A steel drawer cabinet, 525 mm wide, 630 mm high and 540 mm deep, needs its floor and its roof. The datum is the middle of the cabinet's lower front edge; the roof's surroundings are the same, upside down.

- The side walls are 1 mm sheet. Their inner faces are 261.5 mm from the middle, and their raw front edges, 2 mm back, must be hidden.
- Above 43 mm the sides are folded into front stiles 37 mm wide and 24 mm deep, whose ends need something to be tacked to. The lowest drawer front begins at 50 mm.
- The back sheet lies at 539 mm depth. It is welded through holes 11 mm up.
- M6 bolts, which hang the cabinet in its bench, come through the sides at 20 and 520 mm depth, 21.5 mm up, and reach 9 mm past the inner faces. Each carries up to 650 N. Nobody can hold a nut inside.
- 4,000 a year in all.

Floor and roof see the same neighbours, so one shape can do both jobs if it is symmetrical left to right. It is 1 mm steel, laser-cut, folded on a press brake and powder coated after welding.

The front flange is the cabinet's rail. It is 43 mm high and runs the full 525 mm, over the edges of the side walls. Its top turns back by 20 mm, which stiffens it and gives the stiles' ends a surface to be tacked to.

The side flanges are 40 mm high and lie flat on the walls for spot welds. Each has two 8 mm holes, 21.5 mm up, for the pilots of M6 weld nuts. The bolt so clamps side and flange together, and its 9 mm reach through the 1 mm flange and the whole 5 mm nut.

At the rear a 20 mm flange stands behind the plug holes of the back sheet.

The part in CadQuery (millimetres):

```python
"""Pan. Floor, and turned over the roof. Its front flange is the rail."""

import cadquery as cq

THIN = 1.0
LAP = 20
CAB_W = 525
DEPTH = 540
RAIL = 43
PAN_FLANGE = 40
POST_D = 40
POST_Y = (POST_D / 2, DEPTH - POST_D / 2)
NUT_M6 = (6, 10, 5, 8)

t = THIN

# floor with the rail in front and a lap at the back
pan = (
    cq.Workplane("XY")
    .box(CAB_W - 6 * t, DEPTH - t, RAIL, centered=(True, False, False))
    .edges("|X").fillet(2 * t)
    .faces("|X").shell(-t)
    .cut(
        cq.Workplane("XY", origin=(0, LAP, LAP))
        .box(CAB_W, DEPTH, RAIL, centered=(True, False, False))
    )
)

# the rail covers the edges of the sides
rail = cq.Workplane("XY", origin=(0, t / 2, RAIL / 2)).box(CAB_W, t, RAIL - 4 * t)

# floor with the two side flanges
sides = (
    cq.Workplane("XY", origin=(0, 2 * t, 0))
    .box(CAB_W - 2 * t, DEPTH - 5 * t, PAN_FLANGE, centered=(True, False, False))
    .edges("|Y and <Z").fillet(2 * t)
    .faces("|Y or >Z").shell(-t)
)

holes = (
    cq.Workplane("YZ")
    .pushPoints([(y, RAIL / 2) for y in POST_Y])
    .circle(NUT_M6[3] / 2)
    .extrude(CAB_W, both=True)
)

result = pan.union(rail).union(sides).cut(holes)
```
